Design the plate that closes the bottom of a machine frame's corner post and carries its levelling foot.

- The post is a 100 mm square tube with a 4 mm wall, welded centrally on the plate's top face.
- The foot is bought, with an M24 stem that rises through the plate's centre. Its self-locking nut, 36 mm across flats, is welded to the top face inside the post.
- The machine weighs 1,200 kg. On an uneven floor two feet may carry it all, so allow 5,900 N on one, pushing up on the nut.
- The foot is adjusted in place, in a dry hall.
- Four to a machine, 160 a year.

Load passes from the nut to the post's walls, so the plate bends between the two. With half the load on each side and 30 mm from the nut's flat to the middle of the wall, the moment is 2,950 × 30 = 88,500 N mm. Across the post's width, less the hole, a 15 mm plate has (100 − 26) × 15² / 6 = 2,775 mm³. That makes 32 MPa, well within S235.

The plate is 200 mm square, which leaves a 50 mm ledge all round for the post's fillet weld. Its corners are rounded to 8 mm. The 26 mm hole clears the M24 stem and still leaves 5 mm of land under the nut's flats.

It is a flat outline with one hole, so it is laser-cut complete.

The part in build123d (millimetres):

```python
"""Foot plate."""

from build123d import *

CLEAR = {4: 4.5, 5: 5.5, 6: 6.6, 8: 9, 10: 11, 12: 13.5, 16: 17.5, 24: 26}  # ISO 273 medium
FOOT_PLATE = 200
FOOT_PLATE_T = 15
width = FOOT_PLATE
height = FOOT_PLATE
t = FOOT_PLATE_T
corner = 8
holes = [([(0, 0)], CLEAR[24])]

with BuildPart() as piece:
    with BuildSketch():
        RectangleRounded(width, height, corner) if corner else Rectangle(width, height)
        for points, d in holes:
            with Locations(*points):
                Circle(d / 2, mode=Mode.SUBTRACT)
    extrude(amount=t)

result = piece.part
```
